At the tip of a scanner's lower arm we need a mirror for a 122 GHz beam (wavelength 2.46 mm). The beam is up to 50 mm wide, hits the middle about 6.5 degrees off square, and must leave just as cleanly toward a receiver about 0.4 m away.

Datum: the middle of the mirror face, which leans 22.5 degrees; V points up the slope and U lies along the arm.

- Three M4 countersunk screws aim it, at (U, V) = (−112, −18), (−112, 45) and (112, 45) mm. Springs push up around them.
- The supports' tops lie parallel, 7 mm below the face.
- A moving sheet passes 77 mm above the middle. The arm's tip is 154 mm away along U.
- Coating dust settles on it and is wiped off. We make 25 a year.

Any metal reflects this wave; flatness is what counts. A twentieth of the wavelength is 0.12 mm, so I start from 6061 tooling plate, which is supplied flat, and cut the outline by laser. At 4 mm thick it leaves 3 mm above the supports for adjustment. A powder coat makes it easy to wipe, and its 0.08 mm is thin against the wave.

The three holes are countersunk, so no head stands up to scatter the beam or catch the cloth. Along U the screws are 224 mm apart: one turn of M4, 0.7 mm, tilts the plate 0.18 degrees. Up the slope they are only 63 mm apart, and one turn gives 0.64 degrees, so that direction needs a lighter hand.

The plate is 250 mm along U, 13 mm past the screws, and 280 mm up the slope. Its high edge rises 54 mm, below the sheet.

The model, in FreeCAD:

```python
"""Reflector."""

import FreeCAD as App
import Part
from FreeCAD import Vector

CLEAR = {3: 3.4, 4: 4.5, 5: 5.5, 6: 6.6, 8: 9, 10: 11}  # ISO 273 medium
REFLECTOR_L, REFLECTOR_W, REFLECTOR_T = 250, 280, 4
ADJUSTERS = [Vector(x, y, 0) for x, y in ((-112, -18), (-112, 45), (112, 45))]


def drill(shape, places, d, below, above=0):
    """Holes on the axes of fasteners, from above their seats to below them."""
    return shape.cut([Part.makeCylinder(d / 2, above + below, p - Vector(0, 0, below)) for p in places])


def countersink(shape, places, m, below):
    """For ISO 10642 heads."""
    shape = drill(shape, places, CLEAR[m], below)
    r = 1.125 * m
    return shape.cut([Part.makeCone(0, r, r, p - Vector(0, 0, r)) for p in places])


def rounded(w, h, t, r):
    """Plate with its top at z = 0 and its upright edges rounded."""
    plate = Part.makeBox(w, h, t, Vector(-w / 2, -h / 2, -t))
    upright = [e for e in plate.Edges if abs(e.BoundBox.ZLength - t) < 0.01]
    return plate.makeFillet(r, upright)


p = rounded(REFLECTOR_L, REFLECTOR_W, REFLECTOR_T, 3)
p = countersink(p, ADJUSTERS, 4, REFLECTOR_T)

result = p
Part.show(result)
```
